Turns air pressure into the push that closes a small gripper. Datum: the rod's shoulder in the driver, measured rearward.
- Driver: M3 thread, 4.8 mm long, ahead of the shoulder, with a counterbore 4 mm across and 1 mm deep round the rod. It sits deep in the body, and the joint is tightened from the rear.
- Rod bush: 3.99 mm bore. With the jaws closed its rear face is at 11.8 mm, and 0.25 mm of overrun is needed.
- Rod seal 3.8 × 1.5 mm, fitted before the rod passes through it.
- Cylinder 10 mm; piston O-ring 7 × 1.5 mm, low drag.
- Ring magnet 9 × 6 × 3 mm at the rear, which must not take knocks.
- Opening ends on a 6 mm stop face, 20.7 mm behind the shoulder.
- Stroke 3.14 mm at 400 mm/s; 55 N push, 46 N pull.
- 1,500 a year.

Rod and piston are one turned piece of stainless 303, so no joint between them can leak or loosen, and the ground rod needs no coating.

The rod is ground to 3.96 mm, which leaves 0.03 mm in the bush. Its tip tapers at 20° to 3.5 mm, smaller than the seal, and so enters without cutting it.

Bush and driver guide the piston. Its 9.7 mm lands stay clear of the bore and only the O-ring touches, squeezed 10 % in a 7.3 mm groove.

The M3 stud has a 2.3 mm neck, where, besides the preload, 46 N of pull gives 46 / 4.15 = 11 MPa. A 2.5 mm hexagon socket in the rear end takes the key that tightens it.

The magnet is glued on a 5.94 mm spigot, 3.2 mm long. The spigot stands 0.2 mm past the magnet and meets the stop in its place.

The part in build123d (millimetres):

```python
"""Piston."""

import math
from build123d import *

M3 = 3
LEAD_ANGLE = 20
LEAD_SLOPE = math.tan(math.radians(LEAD_ANGLE))
ROD_D, ROD_L = 3.96, 12.3
STUD_L, STUD_EDGE, RELIEF_D, RELIEF_W = 5.5, 0.4, 2.3, 1.3
ROD_TIP_D, ROD_RELIEF_D, ROD_RELIEF_W = 3.5, 3.6, 0.9  # the tip is smaller than the fitted seal's bore
ROD_LEAD = (ROD_D - ROD_TIP_D) / 2 / LEAD_SLOPE
PISTON_D, PISTON_L, PISTON_EDGE = 9.7, 5.2, 0.3  # rod bearing and driver guide it, and only its seal touches the bore
PISTON_GROOVE_D, GROOVE_W = 7.3, 2  # 10 % squeeze
SPIGOT_D, SPIGOT_L = 5.94, 3.2
PISTON_KEY, PISTON_KEY_DEPTH, KEY_PILOT_D, KEY_PILOT_DEPTH = 2.5, 2.5, 2.55, 3.3
PISTON_REAR = ROD_L + PISTON_L
PISTON_END = PISTON_REAR + SPIGOT_L
PISTON_GROOVE_Z = ROD_L + PISTON_L / 2

with BuildPart() as piston:
    e, groove = PISTON_EDGE, (PISTON_GROOVE_Z - GROOVE_W / 2, PISTON_GROOVE_Z + GROOVE_W / 2)
    with BuildSketch(Plane.XZ):
        Polygon((0, -STUD_L), (M3 / 2 - STUD_EDGE, -STUD_L), (M3 / 2, STUD_EDGE - STUD_L),
                (M3 / 2, -RELIEF_W), (RELIEF_D / 2, -RELIEF_W), (RELIEF_D / 2, 0), (ROD_TIP_D / 2, 0), (ROD_D / 2, ROD_LEAD),
                (ROD_D / 2, ROD_L - ROD_RELIEF_W), (ROD_RELIEF_D / 2, ROD_L - ROD_RELIEF_W), (ROD_RELIEF_D / 2, ROD_L),
                (PISTON_D / 2 - e, ROD_L), (PISTON_D / 2, ROD_L + e),
                (PISTON_D / 2, groove[0]), (PISTON_GROOVE_D / 2, groove[0]), (PISTON_GROOVE_D / 2, groove[1]), (PISTON_D / 2, groove[1]),
                (PISTON_D / 2, PISTON_REAR - e), (PISTON_D / 2 - e, PISTON_REAR), (SPIGOT_D / 2, PISTON_REAR),
                (SPIGOT_D / 2, PISTON_END - e), (SPIGOT_D / 2 - e, PISTON_END), (0, PISTON_END), align=None)
    revolve(axis=Axis.Z)
    # Socket for the key that screws the rod into the driver
    with Locations((0, 0, PISTON_END)):
        Hole(KEY_PILOT_D / 2, KEY_PILOT_DEPTH)
    with BuildSketch(Plane.XY.offset(PISTON_END)):
        RegularPolygon(PISTON_KEY / 2, 6, major_radius=False)
    extrude(amount=-PISTON_KEY_DEPTH, mode=Mode.SUBTRACT)

result = piston.part
```
